- Bears a tracked carrier on the inside of its rubber track's lower run, and keeps the track in line.
- Datum: the wheel's middle plane and axis.
- Axle: fixed, 50 mm above the track's inner face.
- Bearings: two sealed ones, 15 × 35 × 11 mm. The axle's shoulder sets their inner faces at ±9 mm.
- Track: two rows of rubber lugs, with 44 mm between the rows.
- Arm: cheeks at ±24.1 mm, with 4 mm spacers against the bearings.
- Room: with the bump stops squeezed, the surface of the approach wheels' axle comes within 52 mm of this wheel's axis, and that of the next arm's boss within 56 mm.
- Load: 1,230 N at full bump.
- Mud, water and grit. In summer sun it may reach 70 °C, and the bearings must still sit tight.
- 600 a year, with little money for tooling.

I turn the wheel from acetal rod: it does not swell in the wet, cannot rust, and needs no mould.

The axle's height makes it 100 mm across. A width of 40 mm leaves 2 mm to each row of lugs, so the wheel guides the track without rubbing all the time. It also puts the bearings flush with the faces.

Heat decides the bearing seats. From 20 to 70 °C a 35 mm acetal seat grows about 0.17 mm more than the steel ring. I bore it to 34.8 mm, so a little grip remains. Between the seats the bore narrows to 30 mm, and its shoulders hold the bearings from inside.

Both faces are then dished on the mill, leaving an 8 mm web, an 8 mm rim and a 50 mm hub. Six 14 mm holes go through the web.

The part in build123d (millimetres):

```python
"""Road wheel."""

from build123d import *

ROAD_D = 100  # with the bump stops squeezed, the road wheels still clear the approach wheels' axle and the next arm's boss
GUIDE_W = 40
WHEEL_RIM, WHEEL_HUB, WHEEL_WEB = 8, 50, 8
ROAD_HOLES = (6, 14, 67)
WHEEL_BEARING = (15, 35, 11, 21.4)
WHEEL_SEAT, WHEEL_BORE = 34.8, 30  # acetal does not swell in the wet: it grips its bearings, also hot from the sun, and is shut in between them


def contour(start, steps, edge=0.5, inside=False):
    """(r, z) along a turned surface from z = start through steps (diameter, end, and a chamfer if it has its own), its outside corners chamfered."""
    way = -1 if inside else 1
    sizes = [None, *(d for d, *_ in steps), None]
    points = []
    for before, (d, end, *own), after in zip(sizes, steps, sizes[2:]):
        size = own[0] if own else edge
        for z, ahead, beside in ((start, 1, before), (end, -1, after)):
            if beside is not None and way * (d - beside) < 3 * size:
                points.append((d / 2, z))
            else:
                points += [(d / 2 - way * size, z), (d / 2, z + ahead * size)][::ahead]
        start = end
    return points


def turned(outside, bore=()):
    """Half the section of a turned piece about z, from its outer and inner contours."""
    bore = bore or [(0, outside[0][1]), (0, outside[-1][1])]
    with BuildSketch(Plane.XZ) as half:
        Polygon(*outside, *bore[::-1], align=None)
    return half.sketch


def wheel_contours(d, width):
    half, seat = width / 2, WHEEL_BEARING[2]
    return contour(-half, [(d, half)], 1.5), contour(-half, [(WHEEL_SEAT, seat - half), (WHEEL_BORE, half - seat), (WHEEL_SEAT, half)], inside=True)


d = ROAD_D
width = GUIDE_W
dished = True
holes = ROAD_HOLES

with BuildPart() as disc:
    revolve(turned(*wheel_contours(d, width)), Axis.Z)
    if dished:
        with BuildSketch(Plane.XY.offset(WHEEL_WEB / 2), Plane.XY.offset(-WHEEL_WEB / 2 - width)):
            Circle(d / 2 - WHEEL_RIM)
            Circle(WHEEL_HUB / 2, mode=Mode.SUBTRACT)
        extrude(amount=width, mode=Mode.SUBTRACT)
    if holes:
        with PolarLocations(holes[2] / 2, holes[0]):
            Cylinder(holes[1] / 2, width, mode=Mode.SUBTRACT)

result = disc.part
```
